A plasma cutting table needs small fixed points on its steel tubes and plates, and one part should serve them all. Each table has ten, so 200 are made a year.

- Six hold a rubber buffer with an M4 x 13 stud and a 13 mm seat. The axis is parallel to the face that the post stands on and 8 mm from it; the buffer pushes with up to 550 N. Two of these posts have a rack 3 mm from one flank.
- Three back up a spring of 14 mm outside diameter and 188 N. They sit in notches 16.2 mm wide in 4 mm plate.
- One hangs under a tube and takes the M4 screw of a pivot, 16 mm below the tube. The side load is about 440 N and acts 4 mm lower still.
- All are fixed for good to mild steel.

All ten places fit a 16 mm cube: it fills the notches, covers a 14 mm spring, puts a central hole 8 mm from the face below and sets the pivot at its level. So the post is S235 square bar, sawn to 16 mm and welded on.

One M4 thread runs right through the centre. The buffer's 13 mm stud fits within the length, its seat lies wholly on the face, and the post can be used from either end. In the three spring posts the thread stays empty.

The buffer's 550 N at 8 mm tips the post with 4.4 N m. The buffer's seat comes within 1.5 mm of the tube, so no weld may lie under it: the post is welded along the two flanks beside the thread. Two welds 16 mm long with a 2.1 mm throat have a section modulus of 179 mm³; with the shear it makes about 26 MPa. Their legs are 3 mm, so beside the rack the weld's toe is ground back by 1 mm. The pivot's 440 N at 20 mm makes more, about 50 MPa on two such welds along the load; a fillet on S235 bears some 200. A 12 mm block would no longer carry the spring's whole end.

CAD program (CadQuery, mm):

```python
"""Post. The origin is the cube's middle and the thread runs along z; a buffer's post stands on one of the sides, the pivot's on an end."""

import cadquery as cq

POST = 16
THREAD_D = 4

result = cq.Workplane("XY").box(POST, POST, POST).faces(">Z").workplane().hole(THREAD_D)
```
